We need the nut that holds the left propeller of a hand-launched model aircraft. It sits at the very front of the motor, near the thrower's hands and in the airflow.

Behind it lies a steel washer, 10 mm across and 1 mm thick. An M5 stud with a right-hand thread stands 5 mm out of the washer. By pulling on this stud the nut also shuts a cone that grips the motor shaft; that takes about 350 N. The propeller's 9.5 N of thrust pulls forward on the nut as well.

It turns at up to 15,000 rpm. Owners tighten it at the field with a 1.5 mm steel bar, as no spanner is supplied. It lives outdoors on damp grass. Plan for 5,000 a year.

The nut must pull 350 N on a short stud, run true and have nothing that catches a hand. I turn it from 6061-T6 bar in line with its thread, which keeps it balanced at 15,000 rpm, and anodise it against damp.

The base is 11 mm across and covers the 10 mm washer. The M5 thread is 6.2 mm deep, so the 5 mm stud never bottoms and all the pull goes into the clamp. A 0.3 mm lead-in helps it start.

Ahead of a 7.5 mm straight shank, the front closes in a curve of 10 mm radius to a small flat tip, 15.5 mm from the base. A round nose has no corners, so there are no flats for a spanner. Instead a 1.6 mm cross hole takes the 1.5 mm bar. It lies 9.2 mm from the base, just ahead of the tapping drill's point, where the nut is solid.

The model, in FreeCAD:

```python
"""Spinner nut. An M5 domed nut with a cross hole for a tommy bar."""

import math
import FreeCAD as App
import Part
from FreeCAD import Vector

LEAD_IN = 0.3
THREAD_D = 5
THREAD_PITCH = 0.8
NUT_D, NUT_L, NUT_TAP, NUT_DRILL, NUT_BAR_Z, NUT_BAR_D = 11, 15.5, 6.2, 7.4, 9.2, 1.6
NUT_SHANK, NUT_TIP_R, NUT_ARC = 7.5, 1, 10


def tan(degrees):
    return math.tan(math.radians(degrees))


core = (THREAD_D - THREAD_PITCH) / 2
points = [(NUT_TIP_R, NUT_L), (0, NUT_L), (0, NUT_DRILL + core / tan(70)), (core, NUT_DRILL), (core, NUT_TAP), (THREAD_D / 2, NUT_TAP),
          (THREAD_D / 2, LEAD_IN), (THREAD_D / 2 + LEAD_IN, 0), (NUT_D / 2, 0), (NUT_D / 2, NUT_SHANK)]
outline = Part.makePolygon([Vector(x, 0, z) for x, z in points])

shank_end = Vector(NUT_D / 2, 0, NUT_SHANK)
tip = Vector(NUT_TIP_R, 0, NUT_L)
chord = tip - shank_end
sagitta = NUT_ARC - math.sqrt(NUT_ARC**2 - (chord.Length / 2)**2)
outward = Vector(chord.z, 0, -chord.x).normalize()
dome = Part.Arc(shank_end, (shank_end + tip) * 0.5 + outward * sagitta, tip).toShape()

profile = Part.Face(Part.Wire(outline.Edges + [dome]))
nut = profile.revolve(Vector(0, 0, 0), Vector(0, 0, 1), 360)
bar_hole = Part.makeCylinder(NUT_BAR_D / 2, NUT_D, Vector(0, -NUT_D / 2, NUT_BAR_Z), Vector(0, 1, 0))

result = nut.cut(bar_hole)
Part.show(result)
```
